Beside the robot's tool sits a small aluminium case for a customer's circuit. Please design what closes it. The case is 30 × 28 mm outside, with 3 mm corner radii, and its open face has a room of 14 × 20 mm in the middle. Four M2.5 threads, 6 mm deep, lie on a centred rectangle: 22 mm along the 30 mm side and 20 mm along the other.

The robot's round flange, Ø75, passes 0.5 mm from one of the 30 mm sides, so nothing may overhang there. The case swings about near people's hands and gets knocked against fixtures. Customers open it to fit their circuit, with an ordinary hexagon key. 2,500 a year.

It repeats the case's outline, 30 × 28 mm with 3 mm corners, so nothing overhangs toward the flange and no step catches a hand.

The rim of the outer face has a 1 mm radius all round, because a square edge there can cut a hand as the case swings past. The counterbores lie 1.5 mm in from the sides, so 0.5 mm of flat remains beside them.

The thickness follows from the screws. M2.5 socket heads are 2.5 mm high and are sunk 2.7 mm, so they do not stand proud. At 6 mm thick, 3.3 mm remains under each head, and an M2.5 × 8 screw still reaches 4.7 mm into the case. That is nearly twice its diameter, enough for threads in aluminium that are opened now and then.

The holes are Ø2.9 with Ø5 counterbores. The underside is flat and closes the room all round.

At 2,500 a year a flat block with four holes needs no tooling. It is milled from 6061, which takes knocks without cracking.

The model, in FreeCAD:

```python
"""Block lid."""

import FreeCAD as App
import Part
from FreeCAD import Vector

CLEAR = {2.5: 2.9, 3: 3.4, 4: 4.5, 6: 6.6}  # clearance holes
HEAD = {2.5: (5, 2.7), 3: (6, 3.2), 4: (7.6, 4.3), 6: (11, 4.5)}  # counterbores
BLOCK_SIZE = (30, 28)
BLOCK_LID = 6
BLOCK_CORNER = 3
BLOCK_RIM = 1  # radius round the outer face, for hands
BLOCK_SCREWS = (22, 20)

length, width = BLOCK_SIZE
lid = Part.makeBox(length, width, BLOCK_LID, Vector(-length / 2, -width / 2, -BLOCK_LID))
corners = [e for e in lid.Edges if abs(e.CenterOfMass.z + BLOCK_LID / 2) < 0.01]
lid = lid.makeFillet(BLOCK_CORNER, corners)
rim = [e for e in lid.Edges if abs(e.CenterOfMass.z) < 0.01]
lid = lid.makeFillet(BLOCK_RIM, rim)

head_diameter, head_depth = HEAD[2.5]
for x in (-BLOCK_SCREWS[0] / 2, BLOCK_SCREWS[0] / 2):
    for y in (-BLOCK_SCREWS[1] / 2, BLOCK_SCREWS[1] / 2):
        hole = Part.makeCylinder(CLEAR[2.5] / 2, BLOCK_LID + 2, Vector(x, y, -BLOCK_LID - 1))
        head = Part.makeCylinder(head_diameter / 2, head_depth + 1, Vector(x, y, -head_depth))
        lid = lid.cut(hole).cut(head)

result = lid
Part.show(result)
```
